- Carries one motor of a quadcopter; 4,000 a year, plus spares, as it's the piece that breaks in crashes. A spare should cost under 2 euros.
- Datum: frame centre, distances along the arm, which lies 50.5° from the body's long axis.
- Clamped between two plates by M3 screws at 14.2 and 32.2 mm. The plates support it out to 36 mm.
- Motor axis at 106 mm: M2 screws on a 12 mm circle, two opposite ones being enough; its shaft end needs a 6 mm opening. The motor is about 25 mm across.
- Four arms meet at the centre, one per quadrant. Left and right positions are mirrored. A blow mustn't swing an arm.
- A flight-board screw with a 5.5 mm nut stands 10 mm to each side of the centre.
- At the rear, a housing corner stands 3.9 mm from the axis, 22 mm out, on the tail side.
- Thrust: 6.5 N upward.

A spare under 2 euros points to a flat piece routed from phenolic sheet. Being flat, it serves left and right by turning over. The two M3 holes and the motor bore are chamfered on both faces for that reason.

Thickness is 4 mm. Across the outer screw hole 5.2 mm of width remains, so thrust gives 6.5 x 73.8 / (5.2 x 4² / 6) = 35 MPa, about a third of what the sheet bears. The shank tapers from 8 to 6 mm as the moment falls.

The root is a wedge that fills its quadrant to 0.02 mm from each middle plane, so neighbouring arms block any swing. A 4 mm radius scallop clears the flight board's nut, and the tail-side flank stays 3.5 mm from the axis, past the housing.

The pad has two opposite pairs of motor holes, either of which holds the motor. Its ears leave 1.1 mm of wall. The tip reaches 20 mm past the motor axis, beyond the motor's rim.

The part in FreeCAD (millimetres):

```python
"""Arm. Lies along +x from the frame's middle; +y is the side toward the body's flank. Turned over, it is the other hand."""

import math
import FreeCAD as App
import Part
from FreeCAD import Vector

ARM_T = 4
BLEND_R = 1.5                           # where a lobe meets an edge
M3 = 3
M3_HOLE = 3.2
M2_HOLE = 2.2
LEAD_IN = 0.3
ARM_ANGLE = 50.5                        # from the body's long axis
NUT_R, STANDOFF_R, MOTOR_R, TIP_R = 14.2, 32.2, 106, 123.5
NUT_LOBE, STANDOFF_LOBE = 3.9, 4.2
ROOT_PLAY = 0.02                        # each root's flank to the middle planes
MOTOR_CIRCLE, MOTOR_BORE = 12, 6        # 2004 outrunner: M2 screws on a 12 mm circle
MOTOR_HOLE_ANGLES = (0, 45, 180, 225)   # two opposite screws hold a motor; either pair serves
TIP_HOLE = 2
SHANK = [(STANDOFF_R, 4.1, 0), (96, 3.1, 14)]
MOTOR_EAR_R = 2.2
PAD = [(103, 5.2, 10), (111.3, 6.7, MOTOR_EAR_R), (113.6, 3.9, 4), (126, 2, 2), (126, -2, 2), (100.8, -6.7, MOTOR_EAR_R), (98.1, -3.1, 5)]
WAIST_OUT, WAIST_IN = 2.9, 3.5          # half widths of a root, toward the body's side and toward its ends
STACK_RELIEF_Y, STACK_RELIEF_R = 10.4, 4   # room for the flight board's rear screws and their nuts


def rounded(corners):
    """A face through corners (x, y, radius)."""
    points = [Vector(x, y, 0) for x, y, _ in corners]
    arcs = []                           # start, middle and end of each corner
    for i, (x, y, r) in enumerate(corners):
        p = points[i]
        if not r:
            arcs.append((p, p, p))
            continue
        back = (points[i - 1] - p).normalize()
        ahead = (points[(i + 1) % len(points)] - p).normalize()
        half = back.getAngle(ahead) / 2
        reach = r / math.tan(half)
        middle = p + (back + ahead).normalize() * (r / math.sin(half) - r)
        arcs.append((p + back * reach, middle, p + ahead * reach))
    edges = []
    for i, (start, middle, end) in enumerate(arcs):
        if corners[i][2]:
            edges.append(Part.Arc(start, middle, end).toShape())
        edges.append(Part.LineSegment(end, arcs[(i + 1) % len(arcs)][0]).toShape())
    return Part.Face(Part.Wire(edges))


def cylinder(x, y, r):
    """An upright cylinder through the arm's thickness."""
    return Part.makeCylinder(r, ARM_T, Vector(x, y, 0))


def inside_corners(shape):
    """The upright edges at the sharp inside corners: around the lobes, and at the root's waist."""
    places = [(NUT_R, 0, NUT_LOBE), (STANDOFF_R, 0, STANDOFF_LOBE), (NUT_R - 4, WAIST_OUT, 0)]
    found = []
    for e in shape.Edges:
        c = e.CenterOfMass
        if abs(c.z - ARM_T / 2) < 1e-4 and any(abs(math.hypot(c.x - x, c.y - y) - r) < 1e-4 for x, y, r in places):
            found.append(e)
    return found


MOTOR_HOLES = [(MOTOR_R + MOTOR_CIRCLE / 2 * math.cos(math.radians(a)), MOTOR_CIRCLE / 2 * math.sin(math.radians(a))) for a in MOTOR_HOLE_ANGLES]

a = math.radians(ARM_ANGLE)
apex = (ROOT_PLAY * (math.cos(a) + math.sin(a)), ROOT_PLAY * (math.cos(a) - math.sin(a)))
root_out = (apex[0] + (NUT_LOBE - apex[1]) * math.tan(a), NUT_LOBE)
root_in = (apex[0] + (WAIST_IN + apex[1]) / math.tan(a), -WAIST_IN)

# The four roots butt against each other
plan = rounded([(*apex, 0.5), (*root_out, 0), (NUT_R - 4, WAIST_OUT, 0), (NUT_R, WAIST_IN, 0), (STANDOFF_R - 2, WAIST_OUT - 0.1, 0), *SHANK, *PAD,
                (STANDOFF_R, -SHANK[0][1], 0), (STANDOFF_R - 2, -WAIST_IN, 0), (*root_in, 1)])
arm = plan.extrude(Vector(0, 0, ARM_T))
arm = arm.cut(cylinder(STACK_RELIEF_Y * math.sin(a), STACK_RELIEF_Y * math.cos(a), STACK_RELIEF_R))
arm = arm.multiFuse([cylinder(NUT_R, 0, NUT_LOBE), cylinder(STANDOFF_R, 0, STANDOFF_LOBE)]).removeSplitter()
arm = arm.makeFillet(BLEND_R, inside_corners(arm))

holes = [cylinder(x, 0, M3_HOLE / 2) for x in (NUT_R, STANDOFF_R)]
holes += [cylinder(x, y, M2_HOLE / 2) for x, y in MOTOR_HOLES]
holes.append(cylinder(MOTOR_R, 0, MOTOR_BORE / 2))
holes.append(cylinder(TIP_R, 0, TIP_HOLE / 2))
arm = arm.cut(Part.makeCompound(holes))

# Lead-ins for the clamp screws and the motor's shaft; the small holes keep their full rims
rims = [e for e in arm.Edges if isinstance(e.Curve, Part.Circle) and len(e.Vertexes) == 1]
arm = arm.makeChamfer(LEAD_IN, [e for e in rims if e.Curve.Radius > M3 / 2])

result = arm
Part.show(result)
```
